The slide-in battery of a 1.8 kg aircraft needs its main case, which is also the rear landing foot. Datum: the cells' front ends on the centreline; x aft, z up from the floor.

Six cells, 21.5 mm across and 70 mm long, lie along x in two columns and three rows at 22 mm pitch, centred at z 37.5, bedded in silicone. Allow for 0.3 mm strips at both ends. A 30 × 58 mm board stands ahead of them, from x -5. End caps meet the case at x -7 and 73, with 2.2 mm thread-forming screws, 6.5 mm long and through 2 mm of cap, at y ±19.3, z 26.5 and 48.5.

The pack slides forward into a bay 49 mm wide and clear up to z 72.4. Grooves in the bay's sides reach y ±26.4, from z 62 to 64.9, and carry it. A hard landing puts 160 N up into the floor side. Hands must grip it in gloves. It gets splashed. Yearly need: 400.

Cells and bay leave little room, so the case is a close sleeve, 48 mm wide and 68.6 mm high. PA12 powder printing gives the curved inside without a tool.

Six merged cradles leave 0.2 mm round each cell for silicone. The walls come to about 2 mm at the flanks and 1.35 mm above and below. The front is open for cells and board; a 2.7 mm wall closes the rear.

Two ridges, 2.5 mm high and reaching y ±26.1, run in the grooves. Their front ends taper, so that they find the way in.

Two skids, each 4 mm wide with a flat 46 mm long, stand on the floor. Even if one takes the whole 160 N, it presses at under 0.9 MPa. Their ends slope to slide over edges.

Where the round cells leave spare material, two scoops 3.4 mm deep run along each flank. They give fingers a hold, save nylon and still leave about 1.6 mm over the cells.

CAD program (FreeCAD, mm):

```python
"""Battery case. The cells' front ends, the brief's datum, lie at x = 50 here; y and z are as in the brief."""

import math

import FreeCAD as App
import Part
from FreeCAD import Vector

SEAM = 0.2
PILOT = {2.2: 1.7, 2.9: 2.3}  # thread-forming screws
FORE = Vector(-1, 0, 0)
AFT = Vector(1, 0, 0)
CELL_D = 21.5
CELL_LENGTH = 70
CELL_PITCH = 22
CELL_X = 50
BATTERY_Z = 37.5
CASE_X = (43, 123)
BATTERY_SIZE = (48, 68.6)
BATTERY_R = 12
SCOOP_X, SCOOP_R, SCOOP_DEPTH, RIDGE_Z, RIDGE_Y, CASE_SCREW_Y = (52, 116), 9, 3.4, (62, 64.5), 26.1, 19.3
RIDGE_NOSE = (46, 54)
STRIP_T = 0.3
BMS_SIZE = (30, 58)


def both(half):
    return (-half, half)


CELLS = [(y, BATTERY_Z + row * CELL_PITCH) for row in (-1, 0, 1) for y in both(CELL_PITCH / 2)]
VALLEYS = [BATTERY_Z + z for z in both(CELL_PITCH / 2)]
FRONT_CAP_SCREWS = [Vector(CASE_X[0] - 2, y, z) for z in VALLEYS for y in both(CASE_SCREW_Y)]
REAR_CAP_SCREWS = [Vector(CASE_X[1] + 2, y, z) for z in VALLEYS for y in both(CASE_SCREW_Y)]


def block(size, xs):
    """A box about the battery's axis, size in (y, z), between two x."""
    corner = Vector(xs[0], -size[0] / 2, BATTERY_Z - size[1] / 2)
    return Part.makeBox(xs[1] - xs[0], size[0], size[1], corner)


def centred(size, radius, xs):
    """A block with its long edges rounded."""
    box = block(size, xs)
    return box.makeFillet(radius, [e for e in box.Edges if e.BoundBox.XLength > 1])


def pilot_holes(places, out, size, grip, length):
    """Holes under screw heads; out points away from the work."""
    return [Part.makeCylinder(PILOT[size] / 2, length + 0.6 - grip, p - out * grip, out * -1) for p in places]


def across(corners, ys):
    """A side profile in (x, z), extruded between two y."""
    points = [Vector(x, min(ys), z) for x, z in corners]
    return Part.Face(Part.makePolygon(points + points[:1])).extrude(Vector(0, abs(ys[1] - ys[0]), 0))


def upright(corners, zs):
    """A plan in (x, y), extruded between two z."""
    points = [Vector(x, y, zs[0]) for x, y in corners]
    return Part.Face(Part.makePolygon(points + points[:1])).extrude(Vector(0, 0, zs[1] - zs[0]))


def scoop(side, y, z):
    """A round-ended bar about an axis along x."""
    x0, x1 = SCOOP_X[0] - 2, SCOOP_X[1] + 1
    r = SCOOP_R - 1
    k = r * math.sqrt(0.5)

    def at(x, radius):
        return Vector(x, y + side * radius, z)

    wire = Part.Wire([
        Part.LineSegment(at(x0, 0), at(x0, SCOOP_R - r)).toShape(),
        Part.Arc(at(x0, SCOOP_R - r), at(x0 + r - k, SCOOP_R - r + k), at(x0 + r, SCOOP_R)).toShape(),
        Part.LineSegment(at(x0 + r, SCOOP_R), at(x1 - r, SCOOP_R)).toShape(),
        Part.Arc(at(x1 - r, SCOOP_R), at(x1 - r + k, SCOOP_R - r + k), at(x1, SCOOP_R - r)).toShape(),
        Part.LineSegment(at(x1, SCOOP_R - r), at(x1, 0)).toShape(),
        Part.LineSegment(at(x1, 0), at(x0, 0)).toShape(),
    ])
    return Part.Face(wire).revolve(Vector(0, y, z), AFT, 360)


SCOOP_AXES = [(side, side * (BATTERY_SIZE[0] / 2 + SCOOP_R - SCOOP_DEPTH), z) for side in (-1, 1) for z in VALLEYS]

(start, end), floor = CASE_X, CELL_X + CELL_LENGTH + STRIP_T
case = centred(BATTERY_SIZE, BATTERY_R, CASE_X)
for side in (-1, 1):
    ridge = across([(RIDGE_NOSE[0], RIDGE_Z[1] - 0.8), (RIDGE_NOSE[1], RIDGE_Z[0]), (end, RIDGE_Z[0]), (end, RIDGE_Z[1]), (RIDGE_NOSE[0], RIDGE_Z[1])], (side * 20, side * RIDGE_Y))
    ridge = ridge.cut(upright([(RIDGE_NOSE[0], side * (RIDGE_Y - 0.6)), (RIDGE_NOSE[0] + 3, side * RIDGE_Y), (RIDGE_NOSE[0], side * RIDGE_Y)], RIDGE_Z))
    case = case.fuse(ridge)
for ys in ((5, 9), (-9, -5)):  # skids
    case = case.fuse(across([(66, 4), (70, 0), (116, 0), (120, 4)], ys))
case = case.removeSplitter()
for side, y, z in SCOOP_AXES:
    case = case.cut(scoop(side, y, z))

# six merged cradles, in which silicone beds the cells, and the board's chamber
cradles = [Part.makeCylinder(CELL_D / 2 + SEAM, floor - start, Vector(start, y, z), AFT) for y, z in CELLS]
cradles.append(block((CELL_PITCH + 11, 2 * CELL_PITCH), (start, floor)))
cradles.append(block((CELL_PITCH, 2 * CELL_PITCH + 11), (start, floor)))
case = case.cut(cradles[0].multiFuse(cradles[1:]).removeSplitter())
case = case.cut(centred([v + 1 for v in BMS_SIZE], 3.5, (start, CELL_X)))
for hole in pilot_holes(FRONT_CAP_SCREWS, FORE, 2.2, 2, 6.5) + pilot_holes(REAR_CAP_SCREWS, AFT, 2.2, 2, 6.5):
    case = case.cut(hole)

result = case.removeSplitter()
Part.show(result)
```
